- Holds the outer end of a strength dial, ends its turn and shows its five settings, 60° apart.
- Datum: the dial's axis and the housing's rim; heights outward, 0° along the shoe's travel, away from the hip and 6.1° off the line from the hip's axis.
- Dial: 19.94 mm journal with an O-ring at 20 to 22 mm. Below it, at 11 to 14 mm, a lug of 16 mm radius has faces at 125° and 175° on setting 1, and turns on by 240°.
- Moving underneath: a cam of 21.4 mm radius up to 2.5 mm high; a 25 mm shoe along the 0° line, up to 10 mm high; a 35 mm spring seat whose face stays 24 mm from the axis, toward the hip.
- Housing: M3 holes at ±80° and 3 mm dowels at ±100°, 30.5 mm out.
- Cover: 33.6 mm opening, outer face at 27 mm. Its inner collar ends at 19 mm and presses a foam ring, 32 by 41 mm and 3 mm thick, on this part.
- Loads: 450 N sideways on the journal, 7 N m on the end stops.
- 1,200 a year.

The ring has to bridge moving parts, so it is a hollow barrel on two ears. Inside, a 22 mm radius clears the cam, and a tunnel 28 mm wide lets the shoe pass. The barrel's outer radius is 24.5 mm and would meet the spring seat at 24 mm. A flat at 21 mm leaves 3 mm and still carries the whole foam ring, whose radius is 20.5 mm. The roof's top at 17 mm squeezes the foam to 2 mm.

The roof carries a 32 mm collar with a 20 mm bore, a little over 10 mm long, for the journal. A 30° lead-in lets the O-ring enter uncut.

The stop hangs from the roof at the lug's height. The lug's leading face ends at 175 + 240 − 360 = 55° and its other face starts at 125°, so a block from 55° to 125° ends the turn both ways. 7 N m at about 14.6 mm is 480 N, little for a block that size.

Two dowels take the side load and two screws hold the ring down. Five ticks are cut 0.3 mm deep in the collar's face. It is milled from 6061, first from below, then from above.

The model, in FreeCAD:

```python
"""Scale ring. Bridges the cam and its shoe, carries the dial's upper end, stops it and shows the five levels. The housing's rim is at z = 22."""

import math
import FreeCAD as App
import Part
from FreeCAD import Vector

CASE_SEAM = 22
CONTROL_D = 32
LEAD_IN, SMALL_LEAD_IN = 0.5, 0.3
CORNER_R = 3.2
SLIP_FIT = 0.02
EAR_R, EAR_TOP = 30.5, 27
BRIDGE_SCREWS = (80, -80)
BRIDGE_DOWELS = (100, -100)
RING_R = (22, 24.5)
RING_GAP = 14
RING_FLAT = 21
RING_Z = (36.1, 39)
RING_TOP = 46.5
LEVELS = (8, 11, 14, 17, 20)
LEVEL_STEP = 60
DIAL_D = 20
DIAL_LUG = (125, 175)
DIAL_STOP_R = 13.2
DIAL_STOP_Z = 33
DIAL_TURN = (len(LEVELS) - 1) * LEVEL_STEP


def polar(radius, angle, z=0):
    return Vector(radius * math.cos(math.radians(angle)), radius * math.sin(math.radians(angle)), z)


def turned(points):
    """A solid of revolution about z from its (radius, z) outline."""
    outline = [Vector(r, 0, z) for r, z in points]
    return Part.Face(Part.makePolygon(outline + outline[:1])).revolve(Vector(0, 0, 0), Vector(0, 0, 1), 360)


def lead_in(d, mouth, size=LEAD_IN, angle=45):
    """What a countersink takes from the mouth of a bore that runs up from there."""
    depth = (size + 0.1) / math.tan(math.radians(angle))
    return Part.makeCone(d / 2 + size, d / 2 - 0.1, depth, mouth)


def arc(radius, start, end, z):
    return Part.Arc(polar(radius, start, z), polar(radius, (start + end) / 2, z), polar(radius, end, z)).toShape()


def upright_edges(shape):
    return [e for e in shape.Edges if abs(e.tangentAt(e.FirstParameter).z) > 0.99]


SEAL_LEAD_IN = (0.7, 30)
TICK = (1, 0.3)
TICK_R = (11.5, 14.1)


def ring_foot():
    """The scale ring's foot, with an ear on each side."""
    height = EAR_TOP - CASE_SEAM
    width, length = 18, 2 * EAR_R + 5.4
    ears = Part.makeBox(width, length, height, Vector(-width / 2, -length / 2, CASE_SEAM))
    ears = ears.makeFillet(3.5, upright_edges(ears))
    foot = Part.makeCylinder(RING_R[1], height, Vector(0, 0, CASE_SEAM)).fuse(ears).removeSplitter()
    corners = [e for e in upright_edges(foot)
               if abs(math.hypot(e.CenterOfMass.x, e.CenterOfMass.y) - RING_R[1]) < 0.01 and abs(e.CenterOfMass.y) > 1]
    return foot.makeFillet(CORNER_R, corners)


def dial_stop():
    """Hangs from the scale ring's roof; the dial's lug meets one face at level 1 and the other at level 5."""
    start, end = DIAL_LUG[1] + DIAL_TURN - 360, DIAL_LUG[0]
    inner, wall, outer = DIAL_STOP_R, RING_R[0], RING_R[0] + 1
    z = DIAL_STOP_Z
    outline = Part.Wire([
        Part.makeLine(polar(inner, start, z), polar(wall, start, z)),
        arc(wall, start, 42, z),
        Part.makeLine(polar(wall, 42, z), polar(outer, 42, z)),
        arc(outer, 42, 138, z),
        Part.makeLine(polar(outer, 138, z), polar(wall, 138, z)),
        arc(wall, 138, end, z),
        Part.makeLine(polar(wall, end, z), polar(inner, end, z)),
        arc(inner, end, start, z),
    ])
    stop = Part.Face(outline).extrude(Vector(0, 0, RING_Z[0] - DIAL_STOP_Z))
    corners = [e for e in upright_edges(stop)
               if abs(math.hypot(e.CenterOfMass.x, e.CenterOfMass.y) - wall) < 0.01 and abs(e.CenterOfMass.x) < RING_GAP]
    return stop.makeFillet(CORNER_R, corners)


def ticks():
    r, z = TICK[0] / 2, RING_TOP - TICK[1]
    near, far = TICK_R
    outline = Part.Wire([
        Part.makeLine(Vector(near, -r, z), Vector(far, -r, z)),
        Part.Arc(Vector(far, -r, z), Vector(far + r, 0, z), Vector(far, r, z)).toShape(),
        Part.makeLine(Vector(far, r, z), Vector(near, r, z)),
        Part.Arc(Vector(near, r, z), Vector(near - r, 0, z), Vector(near, -r, z)).toShape(),
    ])
    tick = Part.Face(outline).extrude(Vector(0, 0, TICK[1]))
    return [tick.rotated(Vector(0, 0, 0), Vector(0, 0, 1), i * LEVEL_STEP) for i in range(len(LEVELS))]


foot, stop, marks = ring_foot(), dial_stop(), ticks()
drum = turned([(0, EAR_TOP), (RING_R[1], EAR_TOP), (RING_R[1], RING_Z[1]), (CONTROL_D / 2, RING_Z[1]), (CONTROL_D / 2, RING_TOP - 0.6), (CONTROL_D / 2 - 0.6, RING_TOP), (0, RING_TOP)])
ring = foot.fuse(drum).removeSplitter()

# the flat toward the spring's seat, and the room inside
ring = ring.cut(Part.makeBox(20, 100, 40, Vector(-RING_FLAT - 20, -50, CASE_SEAM - 5)))
ring = ring.cut(Part.makeCylinder(RING_R[0], 20, Vector(0, 0, RING_Z[0] - 20)))
ring = ring.cut(Part.makeBox(60, 2 * RING_GAP, 20, Vector(-30, -RING_GAP, RING_Z[0] - 20)))
ring = ring.cut(Part.makeCylinder(DIAL_D / 2, 30, Vector(0, 0, RING_Z[0] - 15)))
ring = ring.fuse(stop).removeSplitter()

ring = ring.cut(lead_in(DIAL_D, Vector(0, 0, RING_Z[0]), *SEAL_LEAD_IN))
for a in BRIDGE_SCREWS:
    ring = ring.cut(Part.makeCylinder(3.4 / 2, 80, polar(EAR_R, a, -40)))
for a in BRIDGE_DOWELS:
    ring = ring.cut(Part.makeCylinder((3 + SLIP_FIT) / 2, 20, polar(EAR_R, a, CASE_SEAM - 10)))
    ring = ring.cut(lead_in(3 + SLIP_FIT, polar(EAR_R, a, CASE_SEAM), SMALL_LEAD_IN))
for mark in marks:
    ring = ring.cut(mark)

result = ring.removeSplitter()
Part.show(result)
```
